With the power off, a user should be able to nod a robot head by turning one of its neck motors with two fingers, at about 0.1 N m; 200 turns of the motor make one turn of the joint. The motor's 4 mm shaft stands 4.5 mm out of the hub of its belt pulley, which is 10 mm across, and nothing lies beyond it. In use the shaft spins openly at up to 3,400 rpm in a dry room. Five heads are built a year.

One turn of the knob nods the head by 360 / 200 = 1.8°, so it is for fine setting, and a small grip is enough. At 0.1 N m on a 12 mm knob the fingers push with 0.1 / 0.012 = 8 N each.

It is turned from aluminium, which keeps it light on a fast shaft, and its grip is smooth with chamfers of 1 and 2 mm, since it spins in the open.

Only 4.5 mm of shaft is there to hold on to. The set screw, M2.5, therefore sits 2.5 mm from the inner end. A 3 mm long screw ends 5 mm from the axis. On a 9 mm neck behind the grip it would stand 0.5 mm proud, and at 3,400 rpm in the open, hair or a loose thread could slip in there and catch on it. The knob is therefore 12 mm across from end to end and tapped through its 4 mm wall, so that the screw sits 1 mm below the surface. For grip it reaches 12.5 - 4.5 = 8 mm past the end of the shaft, and the 4 mm bore runs right through.

The part in build123d (millimetres):

```python
"""Hand knob. z runs outward along the shaft from the motor's face; the pulley's hub ends at z = 20.5, where the knob begins."""

from functools import cache
from build123d import *

PITCH = {2: 0.4, 2.5: 0.45, 3: 0.5, 4: 0.7, 5: 0.8, 12: 1}
LEAD = 0.3  # lead-in chamfer of seats, spigots and shaft ends
MOTOR_SHAFT = 4
KNOB_D, KNOB_L, KNOB_FROM = 12, 12.5, 20.5
UP, DOWN, LEFT, RIGHT, FRONT, BACK = (Vector(v) for v in ((0, 0, 1), (0, 0, -1), (-1, 0, 0), (1, 0, 0), (0, -1, 0), (0, 1, 0)))


def facing(origin, way, across=None):
    return Plane(origin=origin, z_dir=way, x_dir=across).location


def chamfered(corners):
    """Corners (r, z) of a half section; a third number chamfers that corner."""
    out = []
    for before, corner, after in zip(corners[-1:] + corners, corners, corners[1:] + corners[:1]):
        here = Vector(corner[:2])
        out += [here + (Vector(p[:2]) - here).normalized() * corner[2] for p in (before, after)] if len(corner) > 2 else [here]
    return [(p.X, p.Y) for p in out]


def half_section(*corners):
    return Plane.XZ * Face(Wire.make_polygon(chamfered(list(corners))))


def holes(points, way, d, depth, kind="drill", through=False, core=0, thread=0, pitch=0, sink=0):
    """Round holes that enter at the points and run against way. A drill leaves its point; a tap and a reamer leave their core hole below them."""
    r, full = d / 2, thread or depth
    mouth = sink / 2 - r if sink else LEAD if kind == "seat" else 0
    wall = [(r + mouth, 0), (r, -mouth)] if mouth else [(r, 0)]
    if through or kind in ("seat", "recess"):
        floor = [(r, -depth), (0, -depth)]
    else:
        floor = ([(r, -full)] if core else []) + [((core or d) / 2, -z) for z in ((full, depth) if core else (depth,))] + [(0, -depth - 0.3 * (core or d))]
    tool = Solid.revolve(Plane.XZ * Face(Wire.make_polygon([(0, 0), *wall, *floor])), 360, Axis.Z)
    with Locations(*[facing(p, way) for p in points]):
        add(tool, mode=Mode.SUBTRACT)


def threaded(points, way, d, depth, through=False, pitch=0):
    pitch = pitch or PITCH[d]
    holes(points, way, d, depth if through else depth + 2 * pitch, "tap", through, d - pitch, depth, pitch)


KNOB_GRUB = facing((0, KNOB_D / 2, KNOB_FROM + 2.5), BACK)  # its screw, 3 long, sits 1 below the surface


@cache
def make_hand_knob():
    top = KNOB_FROM + KNOB_L
    with BuildPart() as knob:
        revolve(half_section((MOTOR_SHAFT / 2, KNOB_FROM, LEAD), (KNOB_D / 2, KNOB_FROM, 1), (KNOB_D / 2, top, 2), (MOTOR_SHAFT / 2, top, LEAD)), Axis.Z)
        threaded([KNOB_GRUB.position], BACK, 2.5, KNOB_D / 2 - 1, True)
    return knob.part


result = make_hand_knob()
```
